This door closes the right half of a kitchen machine's base, 200 a year, against splashes and daily washing. From its vertical pivot axis the cabinet's side face is 13 mm outboard, its front face 13 mm ahead, a frame leg 18 mm behind and the cabinet's centre line, where a second door meets it, 587 mm inboard. It hangs between two lugs 653.2 mm apart on 8 mm pivots with a 1.6 mm washer at each end, and must open a little past 180°. A 40 N magnet near the top, 40 mm from the centre line, holds it shut by a strike plate of magnetic stainless steel that is welded on behind its face, and a recessed pull snaps into a cut-out of 366 × 40 mm.

The door has to be flat, stiff enough for a 40 N magnet, and able to turn past 180° without striking the leg.

I cut it from 1.5 mm 304 by laser and fold all four edges back by 22 mm. A magnet doesn't hold 304, so the door depends on its strike plate. The tray is stiff without a frame, and its top and bottom flanges hold the pivots in 8.2 mm holes.

It is 598 × 649.6 mm. That leaves 2 mm to the centre line and 0.4 mm of play in height. At 650 mm, with a washer at each end, the door would fill all 653.2 mm between the lugs, and one folded slightly too tall wouldn't go in. The model below is the folded sheet alone; the strike plate is a bought piece of 30 × 18 × 2 mm, welded on afterwards.

The pivots lie 13 mm from both the front and the outer edge. A sharp corner would swing at 18.4 mm and hit the leg at 18 mm; the fold's 3 mm outer radius brings it to 17.1 mm.

The cut-out for the pull stands upright, 529 mm from the pivot. There the hand needs little more than the magnet's 40 N. The door weighs about 5 kg, which loads each pivot sideways with 22 N. At the corners the flanges stop 4 mm short, so they fold without touching.

The model, in build123d:

```python
"""Right door. The origin is on the floor in the middle of the cabinet, x to the right, y to the back, z up; the pivot axis stands at x = 587, y = -412."""

from build123d import *

UP = (0, 0, 1)
RIGHT = (1, 0, 0)
BACK = (0, 1, 0)
ORIGIN = [(0, 0, 0)]
CUT = Mode.SUBTRACT
HALF = 600
FACE = -425
SKIN = 1.5
DOOR_LOW = 110
DOOR_TOP = 759.6  # leaves 0.4 of play under the upper washer
DOOR_DEEP = 22
DOOR_GAP = 4
DOOR_PIVOT = 13
PULL = (58, 438, 50, 376)


def facing(spot, way, x=None):
    return Location(Plane(origin=spot, z_dir=way, x_dir=x or (BACK if abs(way[0]) > 0.9 else RIGHT)))


def turn(profile, spots=ORIGIN, way=UP, mode=Mode.ADD):
    """Revolves a profile of (radius, height) about way at each spot."""
    with BuildPart(mode=Mode.PRIVATE) as tool:
        with BuildSketch(Plane.XZ):
            Polygon(*profile, align=None)
        revolve(axis=Axis.Z)
    with Locations(*[facing(spot, way) for spot in spots]):
        add(tool.part, mode=mode)


def rod(d, low, high, spots=ORIGIN, way=UP, mode=Mode.ADD, bore=0):
    turn([(bore / 2, low), (d / 2, low), (d / 2, high), (bore / 2, high)], spots, way, mode)


def drill(d, depth, spots, way=UP):
    """Holes that open toward way."""
    rod(d, -depth, 0, spots, way, CUT)


def outline(corners):
    """A face through corners (x, y) or (x, y, radius)."""
    with BuildSketch(mode=Mode.PRIVATE) as face:
        points = [c[:2] for c in corners]
        area = sum(a[0] * b[1] - a[1] * b[0] for a, b in zip(points, points[1:] + points[:1]))
        Polygon(*(points if area > 0 else points[::-1]), align=None)
        for x, y, *r in corners:
            if r and r[0]:
                fillet(face.vertices().sort_by_distance((x, y, 0))[0], r[0])
    return face.sketch


def oblong(x0, x1, y0, y1, r=0):
    return outline([(x0, y0, r), (x1, y0, r), (x1, y1, r), (x0, y1, r)])


def slab(face, plane, low, high, mode=Mode.ADD, taper=0, edge=0):
    """Extrudes a face from low to high along the plane's normal; it tapers toward high, where its edge may be rounded."""
    with BuildPart(mode=Mode.PRIVATE) as tool:
        flat = face.face() if high > low else -face.face()
        extrude(Pos(0, 0, low) * flat, amount=abs(high - low), taper=taper)
        if edge:
            fillet(tool.faces().sort_by(Axis.Z)[-1 if high > low else 0].edges(), edge)
    add(plane.location * tool.part, mode=mode)


def shifted(path, by):
    """The polyline that runs by to the left of path."""
    ways = [(Vector(*b) - Vector(*a)).normalized() for a, b in zip(path, path[1:])]
    out = []
    for p, u, v in zip(path, ways[:1] + ways, ways + ways[-1:]):
        middle = (u + v) / (1 + u.dot(v))
        out.append((p[0] - by * middle.Y, p[1] + by * middle.X))
    return out


def strip(path, thick, radius, side=1):
    """The section of a sheet that lies to the left (1), to the right (-1) or astride (0) of path; radius is the inner one, or one for each bend."""
    radii = radius if isinstance(radius, list) else [radius] * (len(path) - 2)
    turns = [(b[0] - a[0]) * (c[1] - b[1]) > (b[1] - a[1]) * (c[0] - b[0]) for a, b, c in zip(path, path[1:], path[2:])]
    left, right = shifted(path, thick * (side + 1) / 2), shifted(path, thick * (side - 1) / 2)
    inner = [0, *(r + thick * (not t) for r, t in zip(radii, turns)), 0]
    outer = [0, *(r + thick * t for r, t in zip(radii, turns)), 0]
    return outline([(*p, r) for p, r in zip(right, outer)] + [(*p, r) for p, r in zip(left, inner)][::-1])


def folded(path, thick, plane, low, high, radius=None, side=1):
    """Sheet that is bent along path, from low to high across it."""
    slab(strip(path, thick, radius or thick, side), plane, low, high)


def upright(face, y0, y1, mode=Mode.ADD):
    """A face drawn in x and z, from y0 to y1."""
    slab(face, Plane.XZ, -y0, -y1, mode)


def door_pivot(s):
    return s * (HALF - DOOR_PIVOT), FACE + DOOR_PIVOT


s = 1
cut_out = PULL

x0, x1 = sorted((s * DOOR_GAP / 2, s * HALF))
x, z, wide, high = cut_out
back = FACE + DOOR_DEEP
with BuildPart() as leaf:
    folded([(x0, back), (x0, FACE), (x1, FACE), (x1, back)], SKIN, Plane.XY, DOOR_LOW + 4, DOOR_TOP - 4)
    folded([(back, DOOR_LOW), (FACE, DOOR_LOW), (FACE, DOOR_TOP), (back, DOOR_TOP)], SKIN, Plane.YZ, x0 + 4, x1 - 4, side=-1)
    upright(oblong(x - wide / 2 + 5, x + wide / 2 - 5, z - high / 2 + 5, z + high / 2 - 5, 3), FACE, FACE + SKIN, CUT)
    drill(8.2, DOOR_TOP - DOOR_LOW, [(*door_pivot(s), DOOR_TOP)])

result = leaf.part
```
